The plastic cup of a wafer coater lifts out for washing without tools, and each of its two exhaust spigots must plug into a sealed socket in the stainless drip deck below. Measured down from the deck's top face, the spigot is 50.4 mm across at 0, with a 0.8 mm fillet at its root, 50 mm at 10 mm and 48.6 mm at its end, 12 mm down; the deck is 1.5 mm thick with a 55.2 mm hole, and an exhaust tube, 55 mm outside and 51 mm inside, begins 11.5 mm down. An O-ring of 50 × 2.5 mm does the sealing against air with solvent vapour and drips; yearly need is 400.

Deck and tube are too thin to hold an O-ring, so a turned ring joins them. It is stainless 304, like both of its neighbours, and is welded to them.

The bore is 51 mm, level with the tube's. The O-ring's groove is 1.6 mm deep and 3.2 mm wide. At its height the spigot measures about 50.2 mm, which leaves 2.0 mm for the 2.5 mm cord: a squeeze of about a fifth, light enough to pull the cup out by hand.

At the tube's 55 mm the groove would leave only 0.4 mm of wall. The ring therefore swells to 59 mm there and keeps 2.4 mm. The same swelling forms a shoulder under the deck, while a 55 mm neck fills the deck's hole and ends flush with its top, so the cup's floor can lie flat. Below, the ring tapers back to 55 mm to meet the tube. A small cone at the mouth guides the spigot in and clears the fillet at its root.

The model, in FreeCAD:

```python
"""Exhaust socket. z points up, and the deck's top face lies at z = 101.5."""

import FreeCAD as App
import Part
from FreeCAD import Vector

PANEL_T = 1.5
DECK_Z = 100
DECK_TOP = DECK_Z + PANEL_T
EXHAUST_D = 55
EXHAUST_WALL = 2
EXHAUST_BORE = EXHAUST_D - 2 * EXHAUST_WALL
SOCKET_FOOT = 90
SOCKET_GROOVE_Z = (94, 97.2)
SOCKET_GROOVE = 1.6


def turned(profile):
    """A profile of (radius, z) corners, revolved about z."""
    points = [Vector(radius, 0, z) for radius, z in profile]
    face = Part.Face(Part.makePolygon(points + points[:1]))
    return face.revolve(Vector(0, 0, 0), Vector(0, 0, 1), 360)


pipe = EXHAUST_D
bore = EXHAUST_BORE

r, neck = bore / 2, pipe / 2
socket = turned([
    (r, SOCKET_FOOT),
    (neck, SOCKET_FOOT),
    (neck + 2, SOCKET_FOOT + 2),
    (neck + 2, DECK_Z),
    (neck, DECK_Z),
    (neck, DECK_TOP),
    (r + 0.6, DECK_TOP),
    (r, DECK_Z),
    (r, SOCKET_GROOVE_Z[1]),
    (r + SOCKET_GROOVE, SOCKET_GROOVE_Z[1]),
    (r + SOCKET_GROOVE, SOCKET_GROOVE_Z[0]),
    (r, SOCKET_GROOVE_Z[0]),
])

result = socket
Part.show(result)
```
